Two polymer strips, squeezed and then released by hot water, push a shuttle through one shared end piece, which slides 14 mm and passes on 2 N. The strips are 12 mm high and 1.6 mm thick, with inner faces 0.5 mm either side of the centre plane, and each ends in a 2.2 mm bead that stands out 0.6 mm on the outside, with its centre 1.7 mm from where the strip becomes free. Ahead lies the shuttle's notch, 1.3 mm deep, which opens from 1.6 to 4.6 mm in height; guides stand 4.3 mm to each side and, at the rear of its travel, 6.3 mm above and below the centreline. The water reaches 70 °C, and 20 pieces are made a year.

This piece holds the strips' ends so that they can't turn, and brings their push to a point on the centreline. In side view it is a wedge: a flat 1.6 mm tip, flanks at 49° that match the notch, then a full 12 mm of height, level with the strips. It is 7.5 mm long and 7.6 mm wide, which leaves 0.3 mm to the guides above and below and 0.5 mm at each side.

I sinter it in PA12 with the keyholes upright. They follow the strips' ends with 0.1 mm a side for glue and run through the full height, so the wedge can be slid over both beads at once. Sintered sizes scatter by 0.25 mm either way, though, and a keyhole drawn 1.8 mm wide for the 1.6 mm strip can come out at 1.55 mm. I therefore have each keyhole tried on a strip's end before gluing, and a tight one opened with needle files to 0.1 mm a side. That adds at most 0.25 mm to its width, which the tight keyhole has left on its walls. A 0.8 mm web parts the two keyholes and 1 mm of wall closes them outside. A triangular opening runs across the wedge behind its tip, with 0.9 mm left in front of the keyholes. The side edges of tip and flanks are chamfered by 0.3 mm.

The model, in build123d:

```python
"""Muscle wedge."""

from build123d import *

GLUE = 0.05
LEAD_IN = 0.3
HINGE_WIDTH = 6
KEY_WALL = 0.8
DEAD_CENTRE = 54.9
TRUSS_WIDTH = HINGE_WIDTH + 2 * KEY_WALL
OFFSET = 7
SHUTTLE_X = DEAD_CENTRE + OFFSET
PAD_FLOOR = 6.1
STRIP = 1.6
MUSCLE_HIGH = 12
MUSCLE_REAR, MUSCLE_FRONT = 5.2, SHUTTLE_X - PAD_FLOOR - GLUE
MUSCLE_X = (MUSCLE_REAR + MUSCLE_FRONT) / 2
WEDGE_SLOPE, WEDGE_TIP, WEDGE_WIDTH, WEDGE_WALL = 4.6, 1.6, TRUSS_WIDTH, 0.9
PLATE_HIGH = 15
KEY_D, KEY_DEPTH, KEY_FILLET, KEY_WEB, KEY_PLAY = 2.2, 2.9, 1.5, 0.8, 0.1
STRIP_Y = KEY_WEB / 2 + KEY_PLAY
STRIP_FREE = MUSCLE_FRONT - MUSCLE_REAR - 2 * (WEDGE_SLOPE + KEY_DEPTH)
KEY_X, KEY_Y = STRIP_FREE / 2 + KEY_DEPTH - KEY_D / 2 - KEY_PLAY, STRIP_Y + KEY_D / 2


def wedge_outline():
    """A muscle wedge from the side, with its tip at the origin."""
    side = [(0, WEDGE_TIP / 2), (WEDGE_SLOPE, MUSCLE_HIGH / 2), (WEDGE_SLOPE + KEY_DEPTH, MUSCLE_HIGH / 2)]
    with BuildSketch() as outline:
        Polygon(*[(x, -z) for x, z in side], *side[::-1], align=None)
    return outline.sketch


def strip_end():
    """One strip's end from above: a bead at the origin, and a flat as far as the wedge's face."""
    with BuildSketch() as outline:
        Circle(KEY_D / 2)
        with Locations((0, -KEY_D / 2)):
            Rectangle(KEY_X - STRIP_FREE / 2, STRIP, align=Align.MIN)
        fillet(outline.vertices().sort_by(Axis.Y).filter_by_position(Axis.X, KEY_PLAY, KEY_D / 2)[-1], KEY_FILLET)
    return outline.sketch


def strip_keyholes():
    """The room in the wedge for the ends of both strips, open at top and bottom."""
    with BuildPart() as part:
        with BuildSketch(Plane.XY.offset(-MUSCLE_HIGH / 2)):
            add(Pos(MUSCLE_X - KEY_X - MUSCLE_REAR, KEY_Y) * strip_end())
            offset(amount=KEY_PLAY)  # a keyhole that sinters tighter is filed out to this
            mirror(about=Plane.XZ)
        extrude(amount=PLATE_HIGH)
    return part.part


base = WEDGE_SLOPE - WEDGE_WALL
with BuildPart() as part:
    extrude(Plane.XZ * wedge_outline(), amount=WEDGE_WIDTH / 2, both=True)
    chamfer(part.edges().filter_by(Axis.Y, reverse=True).filter_by_position(Axis.X, 0, base), LEAD_IN)
    with BuildSketch(Plane.XZ):
        Polygon((WEDGE_TIP, 0), (base, WEDGE_TIP - base), (base, base - WEDGE_TIP), align=None)
    extrude(amount=WEDGE_WIDTH, both=True, mode=Mode.SUBTRACT)
    add(strip_keyholes(), mode=Mode.SUBTRACT)

result = part.part
```
